The back half of a toy robot's head meets the front half on a flat seam, 80 mm wide and 85 mm over the ear collars, where a tongue on the front, 1 mm thick and 1 mm in from the outside, stands 1.3 mm into it, and all heights here are from the eye axis, which lies in that seam. It carries an eye drum 41 mm across on 4 mm axles, 30 to 32 mm out on each side; 12 mm ear journals on the same axis; a 29.6 mm button with a 32.6 mm flange that slides 9.5 mm in the crown on a 3 mm thick plunger, over a spring of 12.2 mm outside and 22.2 mm free length that sits at +22 mm and is 18.9 mm long when fitted; and a detent root, 11 × 3.4 mm, at −9.3 to −12.7 mm, 20 mm behind the seam. The front's screw bosses are at ±23, +25.5 and ±21, −25.2 mm, and the neck turns in a 19.4 mm bore through the torso's roof, at −31 to −33 mm, under a 90 N pull, with the friction of a 16 × 2 mm O-ring that is squeezed in the same bore lower down, at −36.7 mm; 60,000 a year.

Everything this shell carries, save the neck's O-ring, can be laid in from the seam, so it is moulded in ABS with its bearings half-round at the seam, and its ribs and screw wells along the pull. No slides are needed.

- **Drum:** two forks with 4.3 mm slots, flared at the mouth, take the axles.
- **Button:** a slotted shelf seats the spring and stops the back of the flange. The spring must be squeezed 3.3 mm, so two ramps start 14 mm ahead of the seam and 4 mm lower. They compress it as the button is slid in.
- **Detent:** a blind pocket 5.5 mm deep takes its root.
- **Neck:** half of a spigot with a 26 mm flange, which overlaps the 19.4 mm bore by 3.3 mm all round. With the front's half, 90 N shears it at 90 / (π × 18.9 × 1.9) = 0.8 MPa. The head's floor is 3.3 mm thick there, against 2 mm walls. A groove below the flange takes the O-ring, which is stretched on once the head is screwed together.
- **Screws:** they go down four wells from the back, onto 2 mm floors.

The part in build123d (millimetres):

```python
"""Head rear. The back of the head carries the eye drum, its detent and the button's spring.

Drawn as it is moulded: x across, y up from the ground that the robot stands on, z the depth behind the seam. The eye axis is at y = 169, and names that end in _Z are heights, along y.
"""

import math
from bisect import bisect
from functools import cache
from itertools import accumulate, pairwise
from build123d import *

WALL = 2
SKIN_DRAFT = 2
DRAFT = 1
RIB_DRAFT = 0.6
EYE_Z = 169  # axis of the eye drum and of the ears
HEAD_ROWS = [(138.3, 23, 17), (138.5, 31, 22.5), (145, 34.5, 25), (156, 39, 28), (174, 40, 29), (193, 39.5, 28.5), (201, 32, 22), (201.8, 18, 11)]  # height, half width, depth
HEAD_FULL = 4.2
CROWN_ROWS, CROWN_BLEND = [(196, 29, 21.5), (201, 26, 20.5), (205, 19.5, 17.5), (206, 14, 14)], 4
COLLAR_R, COLLAR_X = 18.5, 42.4  # behind each ear
BUTTON_R = 14.8
PLAY = 0.25  # between mouldings that move on each other
LIP = 1
LIP_H = 1.3
LIP_PLAY = 0.08
PAST = 2  # how far the room of a shell reaches past its seam
CLEAR_D = 2.9
WELL_D, WELL_WALL, WELL_FLOOR = 5.4, 1.3, 2
AXLE_D = 4
HEAD_SCREWS = [(x, y) for y, half in ((194.5, 23), (143.8, 21)) for x in (-half, half)]
HEAD_FLOOR = 141.4  # thicker than the wall: it carries the neck
CRADLE_X, CRADLE_PLAY = (29.9, 31.9), 0.15
STROKE, SHELF_Z, SHELF_T, SHELF_HALF, SHELF_FROM = 9.5, 191, 1.7, 6.2, -4.5
RAMP_FROM, RAMP_TO, RAMP_RISE = -14, -7, 4  # lifts the return spring onto the shelf
BUTTON_FLANGE_R = 16.3
BUTTON_FLANGE = 1.6
BUTTON_Z = SHELF_Z + BUTTON_FLANGE_R * math.tan(math.radians(RIB_DRAFT)) + STROKE  # underside of its flange
STEM_BACK = 7.2
STEM_T = 3
STEM_PLAY = 0.15
DETENT_W = 11
DETENT_ROOT = (20, 25.5, -12.7, -9.3)
HUB_R = 6
NECK_JOURNAL_R = 9.45
NECK_FLANGE_R = 13
NECK_FLANGE = (133.85, 135.75)
NECK_RING_R = 8
NECK_RING_Z = 132.3


def slope(degrees):
    return math.tan(math.radians(degrees))


def outline(corners):
    """A face through the corners, each rounded by its radius."""
    ends = []
    for before, corner, after in zip([corners[-1], *corners], corners, [*corners[1:], corners[0]]):
        here = Vector(corner[:2])
        back, on = (Vector(before[:2]) - here).normalized(), (Vector(after[:2]) - here).normalized()
        half, radius = math.acos(max(-1, back.dot(on))) / 2, corner[2] if len(corner) > 2 else 0
        leg = radius / math.tan(half)
        ends.append((here + back * leg, here + (back + on).normalized() * (radius / math.sin(half) - radius), here + on * leg) if radius else (here,))
    edges = []
    for end, following in zip(ends, [*ends[1:], ends[0]]):
        edges += [Edge.make_three_point_arc(*end)] if len(end) > 1 else []
        edges.append(Edge.make_line(end[-1], following[0]))
    return Face(Wire(edges))


def grown(corners, by):
    """The same outline, larger all round."""
    way = 1 if sum(a[0] * b[1] - a[1] * b[0] for a, b in pairwise([*corners, corners[0]])) > 0 else -1
    out = []
    for before, corner, after in zip([corners[-1], *corners], corners, [*corners[1:], corners[0]]):
        into, on = (Vector(corner[:2]) - Vector(before[:2])).normalized(), (Vector(after[:2]) - Vector(corner[:2])).normalized()
        shift = Vector(into.Y + on.Y, -into.X - on.X) * (way * by / (1 + into.dot(on)))
        radius = max(corner[2] + by * math.copysign(1, way * into.cross(on).Z), 0.3) if len(corner) > 2 and corner[2] else 0
        out.append((corner[0] + shift.X, corner[1] + shift.Y, radius))
    return out


def oblong(x0, x1, y0, y1, radius=0):
    return [(x0, y0, radius), (x1, y0, radius), (x1, y1, radius), (x0, y1, radius)]


def both_sides(corners):
    """A symmetric outline from its right half."""
    return [*corners, *((-c[0], *c[1:]) for c in corners[::-1] if c[0])]


def prism(corners, z0, z1, draft=0):
    """The outline stands at z0 and widens toward z1 by the draft."""
    straight = Solid.extrude(Pos(0, 0, z0) * outline(corners), (0, 0, z1 - z0))
    if not draft:
        return straight
    sides = [face for face in straight.faces() if abs(face.normal_at().Z) < 0.5]
    return straight.draft(sides, Plane((0, 0, z0), z_dir=(0, 0, z1 - z0)), -draft)


def peg(x, y, z0, z1, d, draft=0):
    """A round boss, pin or hole of diameter d at z0, which widens toward z1 by the draft."""
    plane, length = Plane((x, y, z0), x_dir=(1, 0, 0), z_dir=(0, 0, z1 - z0)), abs(z1 - z0)
    return Solid.make_cone(d / 2, d / 2 + length * slope(draft), length, plane) if draft else Solid.make_cylinder(d / 2, length, plane)


def turned(profile, start=0, arc=360):
    """A profile of (radius, z) revolved about z."""
    return Solid.revolve(Rot(0, 0, start) * (Plane.XZ * outline(profile)), arc, Axis.Z)


def across(profile, half=60):
    """A profile of (depth, height) drawn out along x."""
    return Plane((0, 0, 0), x_dir=(0, 0, 1), z_dir=(-1, 0, 0)) * prism(profile, -half, half)


def deeper(solid, z=0):
    return solid.split(Plane.XY.offset(z), Keep.TOP)


def with_mirror(*solids):
    return [*solids, *(solid.mirror(Plane.YZ) for solid in solids)]


def faired(rows, wall=0):
    """Fine rows on the smooth curve that the given rows steer; with a wall, those of the room inside."""
    for _ in range(5):
        rows = [rows[0], *(tuple(u + (v - u) * t for u, v in zip(a, b)) for a, b in pairwise(rows) for t in (0.25, 0.75)), rows[-1]]
    if not wall:
        return rows
    low, high, room = rows[0][0], rows[-1][0], []
    for row in rows:
        y = low + wall + (row[0] - low) * (1 - 2 * wall / (high - low))
        near = [(r, math.sqrt(max(wall**2 - (r[0] - y) ** 2, 0))) for r in rows if abs(r[0] - y) <= wall + 1e-9]
        room.append((y, max(r[1] + t for r, t in near), min(r[2] - t for r, t in near), min(r[3] - t for r, t in near), row[4]))
    return room


def evenly(points, count):
    """So many points at equal steps along a fine line."""
    run = [0, *accumulate(math.dist(a, b) for a, b in pairwise(points))]
    spots = [(min(bisect(run, s := run[-1] * k / (count - 1)), len(run) - 1) - 1, s) for k in range(count)]
    return [tuple(u + (v - u) * (s - run[i]) / (run[i + 1] - run[i]) for u, v in zip(points[i], points[i + 1])) for i, s in spots]


def section(y, x0, x1, depth, full, past=0.6, tip=0):
    """Half a rounded section, which starts a little before the seam. Its sides lean in by the draft, and its plane tips."""
    fine = []
    for k in range(401):
        turn = math.pi / 2 * (1 - math.cos(k * math.pi / 400))
        z = (depth + past) * abs(math.sin(turn)) ** (2 / full) - past
        half = (x1 - x0) / 2 - z * slope(SKIN_DRAFT)
        fine.append(((x0 + x1) / 2 + half * math.copysign(abs(math.cos(turn)) ** (2 / full), math.cos(turn)), y + tip * z, z))
    points = evenly(fine, 21)
    return Wire([Edge.make_spline([Vector(p) for p in points], parameters=list(range(21))), Edge.make_line(points[-1], points[0])])


def body(rows, wall=0, count=24):
    """A sculpted half body from its seam outward, or with a wall the room inside it. Both of its ends have draft."""
    rows = evenly(faired(rows, wall), count)
    low, high = rows[0][0], rows[-1][0]
    sections = [section(*row, 2.5 if wall else 0.6, slope(DRAFT) * (low + high - 2 * row[0]) / (high - low)) for row in rows]
    return deeper(Solid.make_loft(sections), -PAST if wall else 0)


def barrel(radius, x0, x1, draft=DRAFT, round_off=0, past=0):
    """Half a barrel that lies along x in the seam. Its flat ends lean in by the draft, and the edge at x1 may be rounded."""
    lean = radius * slope(draft)
    with BuildPart() as half:
        add(Plane.YZ * Rot(0, 0, -90) * peg(0, 0, x0 - 3, x1 + 3, 2 * radius))
        if past:
            split(bisect_by=Plane.XY)
            add(Pos((x0 + x1) / 2, 0) * across([(0, -radius), (0, radius), (-past - 1, radius + 0.2), (-past - 1, -radius - 0.2)], (x1 - x0) / 2 + 3))
        add(Plane.XZ * prism([(x0 - 2 * lean, -2 * radius), (x1 + 2 * lean, -2 * radius), (x1 - 1.1 * lean, 1.1 * radius), (x0 + 1.1 * lean, 1.1 * radius)], -50, 50), mode=Mode.INTERSECT)
        if round_off:
            fillet(half.edges().sort_by(Axis.X)[-1], round_off)
    return deeper(half.part.solid(), -past)


def upright(solid):
    """Stands a barrel's axis along y."""
    return Rot(0, 0, 90) * solid


def seam_band(skin, outside, inside, z0, z1):
    """A band that follows the seam of a half body, from so far inside its outline to so far."""
    rim = max((face for face in skin.faces().filter_by(GeomType.PLANE) if abs(face.center().Z) < 1e-4), key=lambda face: face.area).outer_wire()
    splined = lambda edge: edge if edge.geom_type in (GeomType.LINE, GeomType.CIRCLE) else Edge.make_spline([edge @ (k / n) for n in [4 + round(edge.length)] for k in range(n + 1)])
    outer, inner = (Wire([splined(edge) for edge in rim.offset_2d(-by).edges()]) for by in (outside, inside))
    return Solid.extrude(Pos(0, 0, z0) * Face(outer, [inner]), (0, 0, z1 - z0))


def tongue(skin):
    return seam_band(skin, LIP, WALL + 0.5, -LIP_H, 0.2)


def rebate(skin):
    return seam_band(skin, LIP - LIP_PLAY, WALL + 0.6, -1, LIP_H + 0.2)


def creases(builder):
    """Where the solid that was added last meets the rest, off the seam."""
    return builder.edges(Select.NEW).filter_by(lambda edge: edge.center().Z > 0.1)


def well(x, y, z0, z1, bore=None):
    """The tube down which a screw is driven."""
    return peg(x, y, z0, z1, (bore or WELL_D) + 2 * WELL_WALL, RIB_DRAFT)


def well_hole(x, y, z0, z1, bore=None):
    radius = (bore or WELL_D) / 2
    return Pos(x, y, z0) * turned([(0, -2), (CLEAR_D / 2, -2), (CLEAR_D / 2, WELL_FLOOR), (radius, WELL_FLOOR), (radius + (z1 - z0) * slope(RIB_DRAFT), z1 - z0), (0, z1 - z0)])


def head_rows(proud=0):
    return [(y, -half - proud, half + proud, depth + proud, HEAD_FULL) for y, half, depth in HEAD_ROWS]


@cache
def head_body(wall=0):
    """Half of the head with its crown and ear collars, or the room inside."""
    with BuildPart() as head:
        add(body(head_rows(), wall))
        add(body([(y, -half, half, depth, 2) for y, half, depth in CROWN_ROWS], wall, 10))
        if not wall:
            fillet(creases(head), CROWN_BLEND)
        add(with_mirror(Pos(0, EYE_Z) * barrel(COLLAR_R - wall, 25, COLLAR_X - wall, DRAFT, 0 if wall else 0.8, PAST * bool(wall))))
    return head.part


def head_bores(beyond=1):
    """Half-round openings in the seam of the head: button, ears and neck."""
    ear = Pos(0, EYE_Z) * barrel(HUB_R + PLAY, COLLAR_X - 5, COLLAR_X + beyond, 5, 0, 2)
    return [upright(barrel(BUTTON_R + PLAY, 196, 207 + beyond, 5, 0, 2)), *with_mirror(ear), upright(barrel(6.4, 129 - beyond, 143, 5, 0, 2))]


def head_half(front, inner):
    """What both head shells share: the hollow half with the button's collar and half of the neck's spigot."""
    ceiling = BUTTON_Z + BUTTON_FLANGE + BUTTON_FLANGE_R * slope(RIB_DRAFT)
    with BuildPart() as room:
        add(head_body(WALL))
        add([across([(-5, ceiling + 5 * slope(RIB_DRAFT)), (30, ceiling - 30 * slope(RIB_DRAFT)), (30, 210), (-5, 210)]), prism(oblong(-20, 20, 130, HEAD_FLOOR), -5, 30, 2 * DRAFT), *inner], mode=Mode.SUBTRACT)
    with BuildPart() as half:
        add(head_body())
        if front:
            add(tongue(head_body()))
        else:
            add([rebate(head_body()), *(prism(band, -1, LIP_H + 0.2) for band in (oblong(-19.5, 19.5, ceiling - 1, ceiling + 0.8), oblong(-18, 18, HEAD_FLOOR - 1.3, HEAD_FLOOR + 0.5)))], mode=Mode.SUBTRACT)
        add(room.part, mode=Mode.SUBTRACT)
        groove = NECK_RING_Z - 1.3
        steps = (NECK_JOURNAL_R, NECK_FLANGE[1] - 0.5, 139.1), (NECK_FLANGE_R, *NECK_FLANGE), (NECK_RING_R, groove - 0.5, NECK_FLANGE[0] + 0.5), (NECK_RING_R + 0.6, groove - 1.2, groove)
        add([upright(barrel(*step, RIB_DRAFT)) for step in steps])
    return half.part


def detent_pocket():
    return oblong(-DETENT_W / 2, DETENT_W / 2, EYE_Z + DETENT_ROOT[2], EYE_Z + DETENT_ROOT[3])


def spring_shelf():
    """The seat of the button's spring, slotted for the plunger. Its two webs run on as ramps, which squeeze the spring as the button is slid in."""
    top = lambda depth: (depth, SHELF_Z + depth * slope(RIB_DRAFT))
    nose = SHELF_Z - RAMP_RISE
    side = across([(RAMP_FROM, nose), (RAMP_FROM, nose - 1), (27, SHELF_Z - 11), top(27), top(RAMP_TO)])
    with BuildPart() as shelf:
        add(prism(oblong(-SHELF_HALF, SHELF_HALF, SHELF_Z - SHELF_T, SHELF_Z + 2), SHELF_FROM, 28, RIB_DRAFT))
        add(with_mirror(prism(oblong(SHELF_HALF - 1.7, SHELF_HALF - 0.5, 170, SHELF_Z + 1), RAMP_FROM - 1, 28, RIB_DRAFT)))
        add(side, mode=Mode.INTERSECT)
        add(Plane.XZ * prism(both_sides([(STEM_T / 2 + 0.35, SHELF_FROM - 1), (STEM_T / 2 + 0.2, STEM_BACK + STEM_PLAY)]), -SHELF_Z - 2, -SHELF_Z + 4), mode=Mode.SUBTRACT)
    return shelf.part


reach = AXLE_D / 2 + CRADLE_PLAY
cradles = with_mirror(prism(oblong(*CRADLE_X, EYE_Z - 5, EYE_Z + 5), -reach - 0.8, 24.5, RIB_DRAFT))
fork = [(reach, reach - 0.02, reach - 0.1), (-1.5, reach + 0.02), (-4, reach + 1)]
with BuildPart() as rear:
    add(head_half(False, [*(well(x, y, 0, 30) for x, y in HEAD_SCREWS), prism(grown(detent_pocket(), 1.4), DETENT_ROOT[0], 30, DRAFT)]))
    add([spring_shelf(), *cradles])
    add(with_mirror(Pos(sum(CRADLE_X) / 2, EYE_Z) * across([*fork, *((c[0], -c[1], *c[2:]) for c in fork[::-1])][::-1], 1.5)), mode=Mode.SUBTRACT)
    add([prism(detent_pocket(), DETENT_ROOT[0] - 1, DETENT_ROOT[1]), *head_bores(), *(well_hole(x, y, 0, 30) for x, y in HEAD_SCREWS)], mode=Mode.SUBTRACT)

result = rear.part
```
